A binocular's focus wheel is moulded in ABS, and its thread would wear. Please design the threaded insert that turns with it and also forms its front journal.

Take the wheel's front face as datum. The wheel's seat is 7.6 mm across there and narrows by 0.6 degrees a side to a ledge 6.1 mm behind. Ahead, a bearing slot 7.8 mm wide in the plastic frame runs from 0.3 to 2.9 mm. At 2.9 mm lies a PTFE thrust washer, 7.5 mm outside and 5.2 mm inside.

The mating screw is greased brass, M5 with a special 1 mm pitch. It travels 3 mm; at its forward end, full thread starts 3.2 mm behind the datum. Springs pull the insert against the washer with up to 16 N. A finger forcing the wheel at its stop gives 0.09 N m, or about 110 N along the thread. Yearly need: 50,000.

The insert needs a clean thread, a smooth journal and a grip in plastic. Free-cutting brass, C360, gives all three on an automatic lathe: turned, drilled, tapped and knurled from bar, then tumbled.

It is 9 mm long, from the ledge in the wheel to the thrust washer. At the forward end of travel 6.1 mm of full thread is still engaged, six turns. The shear there is 110 / (3.14 × 5 × 6.1 × 0.5) = 2.3 MPa.

The rear part is knurled and follows the seat's taper, 0.04 mm larger a side, so it grips along its whole length. Its first 0.7 mm is a lead-in. The front part is plain, 7.6 mm across, and runs in the slot with 0.1 mm a side. A 0.3 mm chamfer leaves a flat face 7 mm across, which lies within the washer.

The model, in CadQuery:

```python
"""Focus nut. Knurled into the wheel's drafted seat; its front end is the wheel's journal and thrust face.

X runs forward along the nut's axis; the wheel's front face, the datum, lies at x = 55.1.
"""

from math import radians, tan
import cadquery as cq

DRAFT = 0.6
SLOPE = tan(radians(DRAFT))
WHEEL_END = 55.1
END_GAP = 0.3
FRONT_WALL = (WHEEL_END + END_GAP, 58)
NUT_R = 3.8
NUT_X = 49
KNURL = 0.04
THREAD_D = 5


def revolved(*points):
    """A round body about X from its half section, in (x, radius)."""
    return cq.Workplane("XY").polyline(points).close().revolve(360, (0, 0, 0), (1, 0, 0))


bore, end, seat = THREAD_D / 2, FRONT_WALL[1], NUT_R + KNURL

result = revolved((NUT_X, bore), (NUT_X, NUT_R - 0.3), (NUT_X + 0.7, seat - (WHEEL_END - NUT_X - 0.7) * SLOPE), (WHEEL_END, seat),
                  (WHEEL_END, NUT_R), (end - 0.3, NUT_R), (end, NUT_R - 0.3), (end, bore))
```
